At the top of a carbon mast, 4 mm in diameter, a satellite antenna with a compass needs a level place to sit; 300 craft a year have one each. The antenna weighs 32 g, has a flat underside 42 mm across centred on the mast, and its 3 mm lead leaves that underside 18 mm from the mast's axis. A finger presses a button in the middle of the antenna with 20 N, landings shake it at 3 g, it is out in rain and spray, and nothing near it may be magnetic.

The antenna pulls with only about 1 N at 3 g, so double-sided tape will hold it if it has a flat face to stick to. I make that face 30 mm across, about 700 mm². The lead's near side is 16.5 mm from the axis, so it passes the rim with 1.5 mm to spare.

The part is turned from 6061, which the compass doesn't notice, and anodised. It is 12 mm high: a slim neck of 7 to 8 mm round the mast, then a cone that widens to a rim 3 mm thick. The cone carries the finger's 20 N from the disc into the mast without a thin, flat overhang.

The mast enters from below into a socket of 4.1 mm, 8 mm deep, and is bonded there. That is twice its diameter, enough to keep the antenna level, and it leaves 4 mm of solid metal under the tape.

The part in FreeCAD (millimetres):

```python
"""Antenna seat."""

import FreeCAD as App
import Part
from FreeCAD import Vector

MAST_D = 4
MAST_BORE = MAST_D + 0.1
ANTENNA_SEAT_D = 30
ANTENNA_SEAT_HEIGHT = 12


def blind(d, depth, place):
    """A hole down from the given place."""
    return Part.makeCylinder(d / 2, depth, place - Vector(0, 0, depth))


def half_section(*points):
    """A section of (radius, height) points, to be revolved about z."""
    corners = [Vector(r, 0, z) for r, z in points]
    return Part.Face(Part.makePolygon(corners + corners[:1]))


ANTENNA_SOCKET, ANTENNA_SEAT = 8, [(3.5, 0), (4, ANTENNA_SEAT_HEIGHT - 6), (ANTENNA_SEAT_D / 2, ANTENNA_SEAT_HEIGHT - 3)]

top = ANTENNA_SEAT_HEIGHT
section = half_section((0, 0), *ANTENNA_SEAT, (ANTENNA_SEAT_D / 2, top), (0, top))
seat = section.revolve(Vector(0, 0, 0), Vector(0, 0, 1), 360)
seat = seat.cut(blind(MAST_BORE, ANTENNA_SOCKET, Vector(0, 0, ANTENNA_SOCKET)))

result = seat
Part.show(result)
```
